A toy rover needs a clear blue cover through which both crew figures can be seen from all sides. It stands on a ledge that falls 5° toward the nose and reaches from 68.5 to 73 mm radius about the dome's centre, inside a rim 1.8 mm high. Upright slots pierce the ledge at 0° (tail), 135° and 225°, each 8.9 mm long, between radii 70.5 and 72.65 mm; behind each, a hull wall ends 14 mm below the ledge with its inner edge at 72.8 mm radius. The helmets rise 21 mm above the centre, 30 mm off the axis, and a turning radar passes 82 mm behind it. Children knock it and parcels get dropped, so it must stay on without visible fixings; 50,000 are needed a year.

The cover must be clear, and its fixing must hide below the ledge. I mould it in tinted polystyrene, which is clear and stiff. Thermoforming would give the bowl but not the hooks.

The bowl is part of a sphere of 78.1 mm radius, 49 mm high and 1.6 mm thick. It clears the helmets easily, and its 72.5 mm foot radius stands inside the rim. The foot is cut at 5° to sit flat on the ledge.

Three upright tabs, 7.6 mm wide, go down through the slots. Their barbs stand out 0.75 mm and catch under the hull's walls with 0.25 mm of play. Polystyrene is brittle, so the tabs are long and thin: bending 0.65 mm over 14.25 mm at a mean thickness of 1.15 mm strains them 1.5 x 1.15 x 0.65 / 14.25² = 0.55 %. The gate sits on a small pad at the foot, where the rim hides it.

The model, in CadQuery:

```python
"""Dome."""

import math
import cadquery as cq

SHELL = 1.6  # smaller mouldings
DRAFT = 1
DECK_SLOPE = 5
DOME_R = 72.5
DOME_H = 49
TAB_ANGLES, TAB_ARC, TAB_T, TAB_L, BARB, LATCH_PLAY = (0, 135, 225), 6, 1.1, 14, 0.75, 0.25  # the dome's snap tabs


def tan(degrees):
    return math.tan(math.radians(degrees))


def dome_ball(inset=0):
    """The sphere that the dome is part of, about the centre of its seat."""
    radius = (DOME_R**2 + DOME_H**2) / (2 * DOME_H)
    return cq.Workplane(origin=(0, 0, DOME_H - radius)).sphere(radius - inset)


def tab(*outline):
    """A piece of a ring that narrows downward, as the dome's tabs do."""
    ring = (
        cq.Workplane("XZ")
        .polyline(outline)
        .close()
        .revolve(2 * TAB_ARC, (0, 0, 0), (0, 1, 0))
        .rotate((0, 0, 0), (0, 0, 1), -TAB_ARC)
    )
    foot = cq.Plane(origin=(DOME_R, 0, 1), xDir=(1, 0, 0), normal=(0, 0, -1))
    wedge = (
        cq.Workplane(foot)
        .rect(DOME_R / 4, DOME_R * math.radians(TAB_ARC))
        .extrude(2 * TAB_L + 1, taper=DRAFT)
    )
    return ring.intersect(wedge)


outer, inner = DOME_R + 0.05, DOME_R + 0.05 - TAB_T
above_seat = cq.Workplane().box(4 * DOME_R, 4 * DOME_R, 2 * DOME_H, centered=(True, True, False))
dome = (
    dome_ball()
    .cut(dome_ball(SHELL))
    .intersect(above_seat)
    .rotate((0, 0, 0), (0, 0, 1), 60)  # keeps the sphere's seam clear of the tabs
)

# a pad for the gate, hidden by the hull's ring, and three long, tapered tabs with barbs, strained by 0.55 % as they snap in
pad = cq.Workplane(origin=(0, DOME_R - 0.6, 0)).rect(4.6, 1.2).extrude(1.3, taper=DRAFT)
dome = dome.union(pad).rotate((0, 0, 0), (0, 1, 0), -DECK_SLOPE)

catch = -TAB_L - LATCH_PLAY
snap = tab((inner - 0.3, 0.5), (outer - 0.15, 0.5), (outer, catch), (outer + BARB, catch), (outer + BARB, catch - 0.4),
           (outer - 0.3, catch - 2.6), (inner + 0.1, catch - 2.6))
for a in TAB_ANGLES:
    # on the sloping deck, about the dome's centre
    height = DOME_R * math.cos(math.radians(a)) * tan(DECK_SLOPE)
    dome = dome.union(snap.rotate((0, 0, 0), (0, 0, 1), a).translate((0, 0, height)))

result = dome
```
